This is the foot of the hydraulic ram that lifts a furnace lid. It closes the cylinder at the bottom, lets the oil in and ties the ram to its shelf.

Measure from the ram's axis and the machined seat on the shelf. Four M12 threads lie under the seat, at ±56 mm in the furnace's direction and ±44 mm across it. The cylinder tube stands on top, 102 mm outside and 80 mm in the bore. At rest the piston lands on this part with a central foot, 40 mm across and 1 mm high, and oil must still get under the piston.

The oil pipe arrives from one side, 34 mm toward the furnace and 15 mm above the seat. It ends in a G1/4 union with 9 mm of thread and a 22 mm hexagon. On the opposite side a post begins 60 mm from the axis.

Relief pressure is 16 bar: 1.6 x 5027 mm² = 8 kN. Build rate: 30 a year.

Oil has to enter from the side and come up under a piston that sits on the base. So I drill an 8 mm way inward from the port, and a 7 mm hole from the top to meet it. That hole is 34 mm off the axis, outside the piston's 40 mm foot and inside the 80 mm bore, so it is never covered.

The base is milled from S235 plate, which welds well to the tube. It is 140 x 116 x 30 mm. The seat supports it all over, so 8 kN comes to about 0.5 MPa and doesn't set the thickness. The port does: with 30 mm, the G1/4 thread keeps 8.4 mm of steel above and below.

The four 13.5 mm bolt holes lie 71 mm from the axis. That leaves 20 mm between bolt centre and tube, room for the weld and the bolt's head. The edge toward the post is at 58 mm, so it clears by 2.

CAD program (build123d, mm):

```python
"""Ram base."""

from build123d import *

COLUMN_X = -910
MAST_Z = 200
PAD_T = 5  # height of the pad that forms the seat; it is faced after it is welded to the shelf
RAM_SHELF_T = 20
RAM_SHELF_TOP = MAST_Z + RAM_SHELF_T
RAM_Z = RAM_SHELF_TOP + PAD_T
RAM_BASE_L, RAM_BASE_W, RAM_BASE_T = 140, 116, 30
RAM_BOLTS = [(x, y) for x in (-56, 56) for y in (-44, 44)]
RAM_BOLT_HOLE = 13.5
RAM_PORT_DEEP = 16
RAM_WAY_D = 8
RAM_WAY_L = 66
RAM_FEED_D = 7
G14 = 13.157
RISER_AT = (-876, -130)
ON_FLOOR = (Align.CENTER, Align.CENTER, Align.MIN)
CUT = Mode.SUBTRACT
RAM_WAY, RAM_PORT = Vector(0, -1, 0), Vector(RISER_AT[0], -RAM_BASE_W / 2, RAM_Z + RAM_BASE_T / 2)
BASE_PORT = RAM_PORT - Vector(COLUMN_X, 0, RAM_Z)


def boss(d, z0, z1, at=((0, 0),), mode=Mode.ADD):
    with Locations(*[(x, y, z0) for x, y in at]):
        Cylinder(d / 2, z1 - z0, align=ON_FLOOR, mode=mode)


def bore(d, z0, z1, at=((0, 0),)):
    boss(d, z0, z1, at, CUT)


def peg(d, start, way, length, mode=Mode.ADD):
    with Locations(Plane(origin=start, z_dir=way)):
        Cylinder(d / 2, length, align=ON_FLOOR, mode=mode)


def block(x, y, z, corner=0, along=Axis.Z, mode=Mode.ADD):
    """A box between three pairs of limits, with the edges along one axis rounded."""
    box = Solid.make_box(x[1] - x[0], y[1] - y[0], z[1] - z[0], Plane((x[0], y[0], z[0])))
    add(box.fillet(corner, box.edges().filter_by(along)) if corner else box, mode=mode)


with BuildPart() as base:
    block((-RAM_BASE_L / 2, RAM_BASE_L / 2), (-RAM_BASE_W / 2, RAM_BASE_W / 2), (0, RAM_BASE_T), 10)
    bore(RAM_BOLT_HOLE, 0, RAM_BASE_T, RAM_BOLTS)
    peg(G14, BASE_PORT, -RAM_WAY, RAM_PORT_DEEP, CUT)  # G1/4 port
    peg(RAM_WAY_D, BASE_PORT, -RAM_WAY, RAM_WAY_L, CUT)
    bore(RAM_FEED_D, BASE_PORT.Z, RAM_BASE_T, [(BASE_PORT.X, 0)])

result = base.part
```
